This plate is the floor of a 2 kg quadcopter's frame. Datum: its centre, x across, y to the tail.

On top, four arms lie on the diagonals. Each has two clamps, at radii 42 and 75, held by M2.5 screws 11 either side of the arm's line; another M2.5 enters the arm from below at radius 75. Six M3 posts stand at (±15.5, ±72) and (0, ±38).

Underneath, two leg brackets take M3 screws at x ±50.4 and ±74.4, y ±14.5. Four rail hangers take 2.9 mm screws at x ±22.5 and ±37.5, y ±50. Two 4 mm battery leads are tied down at x ±6.5, y 31. Plugs within 23 of the centre must be drawn from below, and thin leads pass at x ±37, y 0.

A hard landing pushes 210 N up on each leg, at x ±113.5. We need 150 a year, as light as you can.

The legs decide the thickness. Taken on its two screw rows, 24 mm apart, each bracket pushes up with 210 x 63 / 24 = 550 N at the outer row and pulls down with 340 N at the inner one. In 2 mm sheet I estimate 270 MPa, still to be tested, against about 500 for 7075. A 1.2 mm plate would bear (2 / 1.2)² = 2.8 times as much and yield.

A flat profile with 44 round holes suits laser cutting: no tool, and any hole can move. The plate is 160 mm wide, which leaves 4 mm of metal outside the outer bracket holes, and 158 mm long.

A 52 mm square hatch in the middle gives fingers room round the plugs, and an 8 x 16 slot each side passes the thin leads. Two holes at (±9, 31) take the tie. Six more windows between the screw groups save about 11 g. Window corners have a 3 mm radius and the outline 5 mm.

CAD program (CadQuery, mm):

```python
"""Lower plate."""

import math
import cadquery as cq

ARM_Z = 218
ARM_ANGLES = (225, 315, 45, 135)  # near left, near right, far right, far left
CLAMP_H = 22
CLAMP_BOLT = 11  # each side of the tube; tightened to 0.25 N m, which grips an arm with 6 N m and does not dent it
ROOT_CLAMPS = (42, 75)  # radii
PLATE_T = 2
LOWER_Z = ARM_Z - CLAMP_H / 2 - PLATE_T  # underside of the lower plate
LOWER_EDGE = ((80, 22), (69, 30), (68, 46), (46, 68), (26, 79))
PLATE_CORNER, WINDOW_CORNER = 5, 3
END_WINDOW = (0, 55, 32, 20)  # x, y, width, length
CORNER_WINDOW = (29, 62, 16, 12)
LOWER_SLOT, LOWER_CENTRE = (37, 0, 8, 16), (0, 0, 52, 52)  # cable way, and the hatch for the power board's plugs
FRAME_POSTS = ((-15.5, -72), (15.5, -72), (0, -38), (0, 38), (-15.5, 72), (15.5, 72))
M25_HOLE, M3_HOLE = 2.7, 3.2
TIE_T = 1
BATTERY_PADS = ((6.5, 12), (-6.5, 12))
BATTERY_LEAD_D = 4
BATTERY_TIE_Y, BATTERY_TIE_W = 31, 2 * BATTERY_PADS[0][0] + BATTERY_LEAD_D  # the battery's leads are tied under the lower plate
SPLAY = 16.5
SKID_X = 113.5
CAP_D = 18
SKID_Z = CAP_D / 2
LEG_TOP = (LOWER_Z - SKID_Z) / math.cos(math.radians(SPLAY))
BRACKET_X = SKID_X - LEG_TOP * math.sin(math.radians(SPLAY))
BRACKET_HOLES = [(x, y) for x in (-5, 19) for y in (-14.5, 14.5)]
RAIL_X = 30
HANGER_Y = 50
HANGER_SCREW = 7.5


def whole(half):
    """The corners of a right half, and their mirror images."""
    return [*half, *[(-x, y) for x, y in reversed(half)]]


def all_round(quarter):
    return whole([*[(x, -y) for x, y in reversed(quarter)], *quarter])


def polar(radius, angle, side=0):
    """The point at that radius along an arm, and to its left."""
    c, s = math.cos(math.radians(angle)), math.sin(math.radians(angle))
    return (radius * c - side * s, radius * s + side * c)


ROOT_BOLTS = [polar(r, a, side) for a in ARM_ANGLES for r in ROOT_CLAMPS for side in (-CLAMP_BOLT, CLAMP_BOLT)]
ROOT_LOCATORS = [polar(ROOT_CLAMPS[1], a) for a in ARM_ANGLES]
BATTERY_TIE_HOLES = whole([((BATTERY_TIE_W + TIE_T) / 2, BATTERY_TIE_Y)])
BRACKET_SCREWS = [(side * (BRACKET_X + x), y) for side in (1, -1) for x, y in BRACKET_HOLES]
HANGERS = [(x, y) for x in (-RAIL_X, RAIL_X) for y in (-HANGER_Y, HANGER_Y)]
HANGER_SCREWS = [(x + dx, y) for x, y in HANGERS for dx in (-HANGER_SCREW, HANGER_SCREW)]


def flat_plate(corners, radius, holes, windows=(), thickness=PLATE_T):
    """A plate on z = 0. holes: (diameter, places); windows: (x, y, width, length), each with its mirror image across x = 0."""
    plate = cq.Workplane("XY").polyline(corners).close().extrude(thickness).edges("|Z").fillet(radius)
    for x, y, width, length in windows:
        places = sorted({(x, y), (-x, y)})
        plate = plate.cut(
            cq.Workplane("XY").pushPoints(places).rect(width, length).extrude(thickness).edges("|Z").fillet(WINDOW_CORNER)
        )
    for diameter, places in holes:
        plate = plate.cut(cq.Workplane("XY").pushPoints(places).circle(diameter / 2).extrude(thickness))
    return plate


def fore_and_aft(window):
    x, y, *size = window
    return [(x, -y, *size), (x, y, *size)]


holes = [(M25_HOLE, [*ROOT_BOLTS, *ROOT_LOCATORS]), (M3_HOLE, [*FRAME_POSTS, *BRACKET_SCREWS, *HANGER_SCREWS, *BATTERY_TIE_HOLES])]
windows = [*fore_and_aft(END_WINDOW), *fore_and_aft(CORNER_WINDOW), LOWER_SLOT, LOWER_CENTRE]

result = flat_plate(all_round(LOWER_EDGE), PLATE_CORNER, holes, windows)
```
